- Right wing panel of a hand-thrown survey drone, detachable; 2,000 a year.
- Datum: aircraft centre line, 1 mm aft of the root leading edge, ground.
- Root: 100 mm out, chord 286 mm, section 12% thick. A fitting with a 1.3 mm wall sleeves over the first 18 mm.
- Tip: no further out than 1,100 mm.
- Spar tubes, bonded in: 14 mm diameter from 102 to 352 mm out, then 12 mm to 823 mm, both 75 mm aft and 147 mm up; 10 mm to 212 mm out, 204 mm aft and 136 mm up.
- Motor: 35 mm diameter, air-cooled, axis 262 mm out and 169 mm up, on a 6 mm plate whose rear face is 4 mm ahead of the datum. Thrust 22 N.
- Aileron: 467 to 828 mm out, hinge 217 mm aft at its inner end and 207 mm at its outer.
- Aileron servo: 28.5 x 13 x 31 mm, on its side, its arm 523 mm out and 60 mm ahead of the hinge.
- Motor controller: 50 x 32 x 11 mm, behind the motor's plate, on a cover under the nacelle.
- Joint to the fuselage: joiner tubes of 12 and 8 mm slide into the spar tubes, as far as 282 and 212 mm out. A thumb catch sits in the underside 42 mm aft, and a 26 x 8 mm plug 125 mm aft and 143 mm up.
- Lift: 179 N at failure load. Every gram costs flying time.

The tubes take the bending, so the panel only has to hold its shape, spread lift into them and survive knocks. Moulded bead foam suits that, and 2,000 a year pays for the tool.

- At 150 g/L a solid panel would weigh about 0.66 kg without its nacelle. Cells opening downward leave a 4 mm top skin, with foam webs between them.
- Channels for the tubes open downward too, so the tubes drop in from below. About 8 mm of foam stays above the main tube at the root.
- A recess round cells and channels takes a separate bottom cover.
- The nacelle is part of the moulding and blends into the wing, so no joint between the two carries thrust. Its mouth is 50 mm across, 7.5 mm clear of the motor all round for air. It opens forward, so the tool needs one slide.
- The tip ends 980 mm out.
- The aileron's gap has a 6° bevel on the panel's side.

The model, in FreeCAD:

```python
"""Wing right."""

import math
import FreeCAD as App
import Part
from FreeCAD import Vector

GLUE = 0.1  # bond line
DRAFT = 1.5  # foam
PLUG_DRAFT = 3  # covers and their recesses
THICK_PLY = 6
WING = [
    (100, 1, -285, 141, 124), (150, 1, -285, 141, 124), (220, 1, -283, 140.5, 124), (300, 0.5, -279, 140, 124), (385, -2.5, -274, 139, 125),
    (467, -7, -268, 138.5, 127), (560, -12.5, -260.5, 138.5, 130.5), (650, -18, -253, 139, 134), (740, -23.5, -245.5, 140, 137.5),
    (815, -30, -239.5, 141, 140), (865, -39.5, -235.5, 142.5, 142), (900, -51, -233, 144, 144), (925, -64.5, -231.5, 146, 147.5),
    (945, -81, -231, 148, 151.5), (960, -99, -231.5, 150, 155.5), (971, -122, -232.5, 152, 159), (976.5, -150, -233, 154, 161),
    (980, -184, -233, 157, 162)]
CLARK_Y = ((0.16, 0.30, 0.23, 0.23), (0.14, 0.02, 0.06, 0.04))  # Bernstein weights of the upper and lower surface
TRAILING_EDGE = 2.6
ROOT_Y = WING[0][0]
MOTOR_Y, MOTOR_Z = 262, 169
NACELLE = [(x, half, low, top, mid, full, 2) for x, half, low, top, mid, full in (
    (-158, 4, 136, 147, 141, 2), (-125, 18, 125, 166, 141, 2), (-90, 31, 117, 181.5, 141, 2), (-50, 40, 112, 194.5, 141, 2.1),
    (-12, 43, 112, 202, 141, 2.2), (14, 41.5, 115.5, 203.5, 143, 2.25), (32, 36.5, 122.5, 202.5, 153, 2.2), (46, 31.5, 133, 199.5, 164, 2.05),
    (53, 28, 141, 197, 169, 2))]
NACELLE_BLEND, MOUTH_D = 10, 50
SKIN = 4  # of a panel over its cells, and of its cover: a solid panel of this foam would be too heavy
SPAR_COVER = [(-19, 137), (-22, 420), (-47, 800), (-66, 892), (-194, 892), (-205, 460), (-232, 440), (-240, 122), (-65, 122), (-55, 137)]
WING_CELLS = [
    (142, 225, -63, -25, -63, -26), (299, 378, -63, -27, -63, -28), (384, 455, -64.5, -28, -64.5, -31), (461, 560, -64.5, -31, -64.5, -37), (566, 665, -64.5, -38, -64.5, -44),
    (671, 770, -64.5, -45, -64.5, -51), (128, 216, -195, -87, -195, -87), (128, 216, -231, -213, -230, -213), (222, 284, -229, -87, -228, -87), (290, 370, -227, -87, -225, -87),
    (376, 434, -225, -85.5, -224, -85.5), (440, 508, -194, -85.5, -193, -85.5), (514, 560, -112, -85.5, -112, -85.5), (566, 648, -191, -85.5, -189, -85.5),
    (654, 736, -189, -85.5, -187, -85.5), (742, 823, -187, -85.5, -185, -85.5), (829, 885, -185, -60, -185, -71)]
NACELLE_ROOM, NACELLE_WALL = [(-62, 30), (-8, 31), (5.5, 25)], 5.5  # x, half width
UNDERSIDE = 132
NACELLE_COVER = (-64, 19, 34, 132)  # rear x, front x, half width, seat height
WIRE_X, WIRE_Z = -125, 143
DUCT, DUCT_ROOF = (-98, -60, 13, 124), 142  # air and leads pass under the spar: rear x, front x, half width, floor
FIREWALL_X = 4
FIREWALL_R = 30
MAIN_JOINER, REAR_JOINER = (-75, 147, 12, 9, 564), (-204, 136, 8, 6, 423)
MAIN_SPAR, REAR_SPAR = (*MAIN_JOINER[:2], 14, 12.2, 250), (*REAR_JOINER[:2], 10, 8.2, 110)
OUTER_SPAR, SPAR_LAP = (*MAIN_JOINER[:2], 12, 10, 540), 69  # bonded so far into the main spar; at 3.8 g x 1.5 it bears 280 MPa, the joiner 430
PLATE, SHELL = 1.6, 1.3
WING_ROOT = dict(row=(0, *WING[0][1:]), foil=CLARK_Y, rib_end=-224, skirt=18, catch=(-42, -1, 3), well=20.5, plug=(WIRE_X, WIRE_Z, 26, 36), spars=(MAIN_SPAR, REAR_SPAR))
TAB_L, BUTTON_W, BUTTON_L = 18, 22, 7.5
PIN_L = 18
PLUG_H = 8
PLUG_L = 12
AILERON = dict(hinge=(-216.5, -207), ends=(467, 828), horn=523, points=(490, 645, 800), pitch=-0.1)
SLOT = 2
HINGE_DEPTH = 1.5
HINGE_GAP = 0.2
FIXED_BEVEL = 6
HINGE_D = 2.5
HINGE_L = 15
HINGE_DROOP = 8
HORN_R = 21
ARM_R = 16
LINK_L = 60
SERVO = (28.5, 13, 31.1)
SERVO_SHAFT = 6.5
SERVO_EARS = 40
SERVO_EAR_Z = (11, 13)
SERVO_MID = SERVO[0] / 2 - SERVO_SHAFT
SERVO_COVER = (42, 99, -9, 36)


def tan(degrees):
    return math.tan(math.radians(degrees))


def polar(r, degrees):
    return r * math.cos(math.radians(degrees)), r * math.sin(math.radians(degrees))


def place(x=0.0, y=0.0, z=0.0, axis=Vector(0, 0, 1), degrees=0.0):
    return App.Placement(Vector(x, y, z), App.Rotation(axis, degrees))


def placed(at, shape):
    return shape.transformed(at.toMatrix())


def brick(x0, x1, y0, y1, z0, z1):
    return Part.makeBox(x1 - x0, y1 - y0, z1 - z0, Vector(x0, y0, z0))


def drilled(at, along, d, depth):
    """A blind hole with its drill point."""
    point = Part.makeCone(d / 2, 0, 0.3 * d, at + along * depth, along)
    return Part.makeCylinder(d / 2, depth, at, along).fuse(point)


def corners(a0, a1, b0, b1):
    return [(a0, b0), (a1, b0), (a1, b1), (a0, b1)]


def centred(rear, front, half):
    return corners(rear, front, -half, half)


def mirrored(half):
    return half + [(x, -y) for x, y in half[::-1]]


def outline(points, r=0.0, grow=0.0, z=0.0):
    """A polygon at height z, moved outward by grow, with its corners rounded."""
    p = [Vector(x, y, z) for x, y in points]
    if sum(a.x * b.y - a.y * b.x for a, b in zip(p, p[1:] + p[:1])) < 0:
        p.reverse()
    way = [(b - a).normalize() for a, b in zip(p, p[1:] + p[:1])]
    out = [w.cross(Vector(0, 0, 1)) for w in way]
    p = [q + (out[k - 1] + out[k]) * (grow / (1 + out[k - 1].dot(out[k]))) for k, q in enumerate(p)]
    if not r:
        return Part.makePolygon(p + p[:1])
    arcs = []
    for k, q in enumerate(p):
        half = way[k - 1].getAngle(way[k]) / 2
        reach = r * math.tan(half)
        middle = q + (way[k] - way[k - 1]).normalize() * (r / math.cos(half) - r)
        arcs.append((q - way[k - 1] * reach, middle, q + way[k] * reach))
    edges = []
    for arc, following in zip(arcs, arcs[1:] + arcs[:1]):
        edges += [Part.Arc(*arc).toShape(), Part.LineSegment(arc[2], following[0]).toShape()]
    return Part.Wire(edges)


def pocket(points, r, floor, mouth, draft=DRAFT, grow=0.0):
    """A prism along z that has the outline at its floor and widens toward its mouth."""
    ends = [outline(points, r + grow if r else 0, grow + tan(draft) * abs(z - floor), z) for z in sorted((floor, mouth))]
    return Part.makeLoft(ends, True, True)


def side_pocket(points, r, floor, mouth=-1, draft=DRAFT, grow=0.0):
    """The same along y, with its outline in x and z."""
    return placed(place(axis=Vector(1, 0, 0), degrees=90), pocket(points, r, -floor, -mouth, draft, grow))


def largest(shape):
    return max(shape.Solids, key=lambda s: s.Volume)


def faired(rows, count):
    """The rows with count - 1 more between each two, on smooth curves."""
    steps = [math.dist(a[:3], b[:3]) for a, b in zip(rows, rows[1:])]
    rates = [[(v - u) / h for u, v in zip(a, b)] for a, b, h in zip(rows, rows[1:], steps)]
    slopes = [[(p * k + q * h) / (h + k) for p, q in zip(a, b)] for a, b, h, k in zip(rates, rates[1:], steps, steps[1:])]
    slopes = [[2 * p - q for p, q in zip(rates[0], slopes[0])], *slopes, [2 * p - q for p, q in zip(rates[-1], slopes[-1])]]
    return [tuple(a + (b - a) * t * t * (3 - 2 * t) + h * t * (1 - t) * (p * (1 - t) - q * t) for a, b, p, q in zip(rows[k], rows[k + 1], slopes[k], slopes[k + 1]))
            for k, h in enumerate(steps) for t in (i / count for i in range(count))] + [rows[-1]]


def row_at(rows, x):
    fine = faired(rows, 8)
    a, b = next((a, b) for a, b in zip(fine, fine[1:]) if b[0] >= x)
    return tuple(u + (v - u) * (x - a[0]) / (b[0] - a[0]) for u, v in zip(a, b))


def spline(points, closed=False):
    """A curve through evenly numbered points."""
    count = len(points) + (1 if closed else 0)
    curve = Part.BSplineCurve()
    curve.interpolate(Points=points, PeriodicFlag=closed, Parameters=[float(k) for k in range(count)])
    return curve.toShape()


def smooth_loft(sections):
    return Part.makeLoft(sections, True, False, False, 8)


def ring(row, count=32, swell=lambda x, z: 0):
    """A body's section: two half superellipses that meet at the widest line."""
    x, half, low, top, mid, above, below = row
    points = []
    for k in range(count):
        c, s = polar(1, 200 + 360 * k / count - 200 % (360 / count))
        high, n = (top - mid, above) if s > 0 else (mid - low, below)
        r = (abs(c) ** n + abs(s) ** n) ** (-1 / n)
        points.append(Vector(x, (half + swell(x, mid + high * r * s)) * r * c, mid + high * r * s))
    return Part.Wire([spline(points, True)])


def foil_z(row, foil, x, side):
    """Height of an aerofoil's upper (1) or lower (-1) surface."""
    _, nose, tail, nose_z, tail_z = row
    t = max((nose - x) / (nose - tail), 0)
    weight = sum(w * math.comb(3, i) * t ** i * (1 - t) ** (3 - i) for i, w in enumerate(foil[side < 0]))
    return nose_z + (tail_z - nose_z) * t + side * (weight * math.sqrt(t) * (1 - t) * (nose - tail) + TRAILING_EDGE * t / 2)


def foil_point(row, foil, u, upto=1.0):
    """u runs from -1 at the lower trailing edge round the nose to 1."""
    x = row[1] + (row[2] - row[1]) * upto * u * u
    return Vector(x, row[0], foil_z(row, foil, x, 1 if u > 0 else -1))


def aerofoil(row, foil, grow=0.0, upto=1.0):
    points = []
    for k in range(-12, 13):
        along = foil_point(row, foil, k / 12 + 1e-3, upto) - foil_point(row, foil, k / 12 - 1e-3, upto)
        points.append(foil_point(row, foil, k / 12, upto) + Vector(along.z, 0, -along.x).normalize() * grow)
    return Part.Wire([spline(points), Part.LineSegment(points[-1], points[0]).toShape()])


def wing_skin():
    return smooth_loft([aerofoil(row, CLARK_Y) for row in faired(WING, 2)])


def wing_with_nacelle(skin):
    row = row_at(WING, MOTOR_Y)
    section = [(p.x, p.z) for p in (foil_point(row, CLARK_Y, k / 300) for k in range(-240, 241))]

    def blend(x, z):
        inside = x < row[1] and foil_z(row, CLARK_Y, x, -1) < z < foil_z(row, CLARK_Y, x, 1)
        gap = min(math.dist((x, z), p) for p in section) * (-1 if inside else 1)
        return 2 * NACELLE_BLEND / (1 + math.exp(gap / 4))

    nacelle = smooth_loft([ring(r, 56, blend) for r in faired(NACELLE, 4)])
    return largest(skin.fuse(nacelle.translated(Vector(0, MOTOR_Y, 0))))


def hinge_frame(rows, foil, surface):
    """On the hinge line at the horn: x forward, y outboard along the hinge."""
    (x0, x1), (y0, y1) = surface["hinge"], surface["ends"]
    line = [(x0 + (x1 - x0) * (y - y0) / (y1 - y0), y) for y in (surface["horn"], surface["points"][-1])]
    a, b = (Vector(x, y, foil_z(row_at(rows, y), foil, x, 1) - HINGE_DEPTH) for x, y in line)
    along = (b - a).normalize()
    forward = along.cross(Vector(0, 0, 1)).normalize()
    frame = App.Placement(a, App.Rotation(forward, along, forward.cross(along), "ZXY"))
    return frame * place(axis=Vector(0, 1, 0), degrees=-surface["pitch"])


def catch_frame(root):
    """On the skin at the root: y outboard, z out of the panel."""
    x, side, tilt = root["catch"]
    return place(x, 0, foil_z(root["row"], root["foil"], x, side), Vector(0, 1, 0), -tilt if side > 0 else 180 - tilt)


def hinge_places(frame, surface):
    """Each hinge point has its shank along its own x."""
    return [frame * place(0, y - surface["horn"], 0, Vector(0, 1, 0), HINGE_DROOP) for y in surface["points"]]


def hinge_holes(places):
    return [(at.multVec(Vector(-2, 0, 0)), at.Rotation.multVec(Vector(1, 0, 0)), HINGE_D + GLUE, HINGE_L + 3) for at in places]


WING_AT = place(0, ROOT_Y)
AILERON_AT = hinge_frame(WING, CLARK_Y, AILERON)
OUTER_SPAR_Y = ROOT_Y + PLATE + MAIN_SPAR[4] - SPAR_LAP
SERVO_Z = ARM_R - HORN_R
COVER_Z = SERVO_Z - SERVO[1] / 2


def moulded(body, hollows, holes=()):
    """A moulding: its body, less what the core forms and what is drilled afterwards."""
    piece = body
    for hollow in hollows:
        piece = piece.cut(hollow.Solids)
    for hole in holes:
        piece = piece.cut(drilled(*hole))
    return piece


def surface_gap(frame, surface):
    """What a panel leaves free for its control surface."""
    side = [(HINGE_GAP - 15 * tan(FIXED_BEVEL), 15), (HINGE_GAP + 30 * tan(FIXED_BEVEL), -30), (-75, -30), (-72, 15)]
    y0, y1 = surface["ends"]
    z = frame.Base.z
    ends = pocket(corners(-400, 0, y0 - SLOT / 2, y1 + SLOT / 2), 0, z + 40, z - 40, 1, -0.6)
    return largest(placed(frame, side_pocket(side, 0, 400, -100, 0)).common(ends))


def knuckle_notches(frame, surface):
    return [placed(frame * place(0, y - surface["horn"]), pocket(corners(-2, 2, -1.5, 1.5), 0, 4, -22, PLUG_DRAFT)) for y in surface["points"]]


def servo_bay(frame):
    """Wells for a servo on its side, its ears, arm and lead, under a recess for the cover."""
    mid, top = LINK_L + SERVO_MID, SERVO_Z + SERVO[1] / 2 + GLUE
    wells = [corners(mid - SERVO[0] / 2, mid + SERVO[0] / 2, 2, SERVO[2]), corners(mid - SERVO_EARS / 2, mid + SERVO_EARS / 2, SERVO_EAR_Z[0] - 0.5, SERVO_EAR_Z[1] + 0.5),
             corners(LINK_L - 12, LINK_L + 18, -4, 3), corners(mid + 8, mid + 27, -5, SERVO[2] - 1)]
    bay = pocket(corners(*SERVO_COVER), 3, COVER_Z + GLUE / 2, -25, PLUG_DRAFT, 0.2)
    bay = bay.multiFuse([pocket(well, 0, top, -20, PLUG_DRAFT + 0.5, GLUE) for well in wells]).removeSplitter()
    return placed(frame, largest(bay))


def channel(x, z, d, y0, y1):
    """A round-bottomed groove along y for a tube or wires, open below."""
    r, deep = d / 2 + GLUE, 36
    c, s = polar(r, DRAFT)
    wide = c + deep * tan(DRAFT)
    a, b = Vector(x - c, y0, z + s), Vector(x + c, y0, z + s)
    arc = Part.Arc(a, Vector(x, y0, z + r), b).toShape()
    sides = Part.makePolygon([b, Vector(x + wide, y0, z + s - deep), Vector(x - wide, y0, z + s - deep), a])
    return Part.Face(Part.Wire([arc, *sides.Edges])).extrude(Vector(0, y1 - y0, 0))


def skirt_plan(root):
    """A root rib seen from above."""
    skirt, end = root["skirt"], root["rib_end"]
    return [(end - 0.3, -5), (end, skirt), (20, skirt), (20, -5)]


def root_step(root):
    """What the foam gives up to the rib's plate and skirt."""
    tongue = Part.Face(aerofoil((PLATE + GLUE, *root["row"][1:]), root["foil"], -SHELL - GLUE, 0.9)).extrude(Vector(0, 30, 0))
    return largest(pocket(skirt_plan(root), 0, -40, 200, 0, GLUE).cut(tongue))


def catch_wells(root):
    """Room for the catch, its cheeks and a thumb, open on the button's side."""
    end = TAB_L + BUTTON_L
    cheeks = pocket(corners(-PIN_L / 2, PIN_L / 2, -2, 12), 0, -root["well"], 6, 3.5)
    button = pocket(corners(-BUTTON_W / 2, BUTTON_W / 2, 5, end + 2.5), 2, -10, 7, 4)
    thumb = pocket(corners(-4, 4, end - 3, end + 3.5), 2, -4.5, 1.5, 40)
    return placed(catch_frame(root), largest(cheeks.multiFuse([button, thumb])))


def root_hollows(root):
    """Room for the rib's collars and plug."""
    x, z, _, ears = root["plug"]
    collars = [channel(tx, tz, d + 2 * SHELL + 0.6, -2, 9) for tx, tz, d, *_ in root["spars"]]
    return [pocket(corners(x - ears / 2 - 4, x + ears / 2 + 4, -2, PLUG_L), 0, z + PLUG_H / 2 + 0.5, z - 30), *collars]


def cover_block(skin, plan, z):
    """What lies under a cover's seat, one skin above the panel's underside."""
    block = pocket(plan, 6, z + 50, z - 60, PLUG_DRAFT, -50 * tan(PLUG_DRAFT)).cut(skin.translated(Vector(0, 0, SKIN)))
    return min(block.Solids, key=lambda s: s.CenterOfMass.z)


def cells(skin, table, z):
    """Lightening cells, up to one skin under the panel's top."""
    walls = [pocket([(r0, a), (f0, a), (f1, b), (r1, b)], 3.5, z + 45, z - 25, DRAFT, -1) for a, b, r0, f0, r1, f1 in table]
    lowered = skin.translated(Vector(0, 0, -SKIN))
    return Part.Compound([solid for wall in walls for solid in lowered.common(wall).Solids])


def nacelle_cover_block():
    x0, x1, half, z = NACELLE_COVER
    return pocket(corners(x0, x1, MOTOR_Y - half, MOTOR_Y + half), 4, z, 60, PLUG_DRAFT)


def nacelle_room():
    """Behind the firewall: the motor's air passes through it, over the controller."""
    rows = [row_at(NACELLE, x) for x in range(-70, 21, 15)]
    arch = smooth_loft([ring((x, half - NACELLE_WALL, 0, top - NACELLE_WALL, *rest)) for x, half, _, top, *rest in rows])
    room = largest(arch.common(pocket(mirrored(NACELLE_ROOM), 4, 200, 120, DRAFT, -1)))
    return room.translated(Vector(0, MOTOR_Y, 0))


def motor_bay():
    x = FIREWALL_X + THICK_PLY + GLUE
    return Part.makeCone(MOUTH_D / 2, (MOUTH_D + 3) / 2, 130 - x, Vector(x, MOTOR_Y, MOTOR_Z), Vector(1, 0, 0))


def wing_form():
    skin = wing_skin()
    body = wing_with_nacelle(skin).cut(placed(WING_AT, root_step(WING_ROOT)))
    spars = [channel(x, z, d, ROOT_Y - 1, ROOT_Y + PLATE + long + GLUE) for x, z, d, _, long in WING_ROOT["spars"]]
    outer_spar = channel(*OUTER_SPAR[:3], OUTER_SPAR_Y, OUTER_SPAR_Y + OUTER_SPAR[4] + 0.5)
    wires = pocket(corners(WIRE_X - 13, WIRE_X + 13, ROOT_Y + 5, 240), 3, WIRE_Z + 4, 112).fuse(pocket(corners(WIRE_X - 3, WIRE_X + 4, 230, AILERON["horn"]), 0, WIRE_Z + 3, 112))
    slot = placed(place(FIREWALL_X - GLUE, MOTOR_Y, MOTOR_Z, Vector(0, 0, 1), -90), channel(0, 0, 2 * FIREWALL_R, 0, THICK_PLY + 2 * GLUE))
    slot = slot.fuse(brick(FIREWALL_X - GLUE, FIREWALL_X + THICK_PLY + GLUE, MOTOR_Y - FIREWALL_R - 1.5, MOTOR_Y + FIREWALL_R + 1.5, 120, MOTOR_Z - 34)).removeSplitter()
    roof = pocket(centred(*DUCT[:3]), 0, DUCT_ROOF, DUCT[3]).translated(Vector(0, MOTOR_Y, 0))
    hollows = [cover_block(skin, SPAR_COVER, UNDERSIDE), cells(skin, WING_CELLS, UNDERSIDE), nacelle_room(), roof, Part.Compound(spars), outer_spar, wires, nacelle_cover_block(), slot,
               servo_bay(AILERON_AT), surface_gap(AILERON_AT, AILERON), Part.Compound(knuckle_notches(AILERON_AT, AILERON)),
               Part.Compound([placed(WING_AT, s) for s in (*root_hollows(WING_ROOT), catch_wells(WING_ROOT))])]
    return body, hollows, hinge_holes(hinge_places(AILERON_AT, AILERON))


def make_wing_left():
    body, hollows, holes = wing_form()
    return moulded(body, [*hollows, motor_bay()], holes)


left = make_wing_left()

result = left.mirror(Vector(0, 0, 0), Vector(0, 1, 0))
Part.show(result)
```
